- A piston's rod end sits in the middle of a cross pin and must stay there. This part holds it from one side.
- Pin: 9.96 mm, fixed between two walls whose inner faces are 71.92 mm apart.
- Rod end: its ball is 14 mm wide and swings to and fro on the pin about ten times a minute.
- Load: only the light sideways drift of the rod end. The pin takes the piston's force.
- No grease, as the mechanism is open to view and dust.
- Four a year, two for each exhibit.

Half the space left beside the ball is (71.92 - 14) / 2 = 28.96 mm. I make the sleeve 28.66 mm long, so the rod end keeps 0.3 mm of play on each side and cannot bind.

The ball rubs on the sleeve's end face without grease, so the material is acetal. It slides dry on steel and is quickly drilled and parted from bar. Clips in grooves would also hold the rod end, but they would notch the pin near its most heavily bent section.

The bore is 10.1 mm, free on the 9.96 mm pin. The outside is 14 mm, which leaves a wall of about 2 mm. Both ends have 0.3 mm chamfers. Nothing fixes the sleeve, because wall and rod end keep it captive.

CAD program (CadQuery, mm):

```python
"""Neck rod sleeve."""

import cadquery as cq

PLATE = 3.04
SMALL_EDGE = 0.3
END_PLAY = 0.3
NECK_HALF = 39
NECK_IN = NECK_HALF - PLATE
ROD_END = {10: (28, 14, 10.5, 43, 15, 20), 5: (18, 8, 6, 27, 9, 12)}

SLEEVES = {"neck_rod_sleeve": (10.1, 14, NECK_IN - ROD_END[10][1] / 2 - END_PLAY)}


def sleeve(bore, outside, length):
    return (
        cq.Workplane("XY")
        .circle(outside / 2)
        .circle(bore / 2)
        .extrude(-length)
        .faces("<Z or >Z")
        .edges()
        .chamfer(SMALL_EDGE)
    )


result = sleeve(*SLEEVES["neck_rod_sleeve"])
```
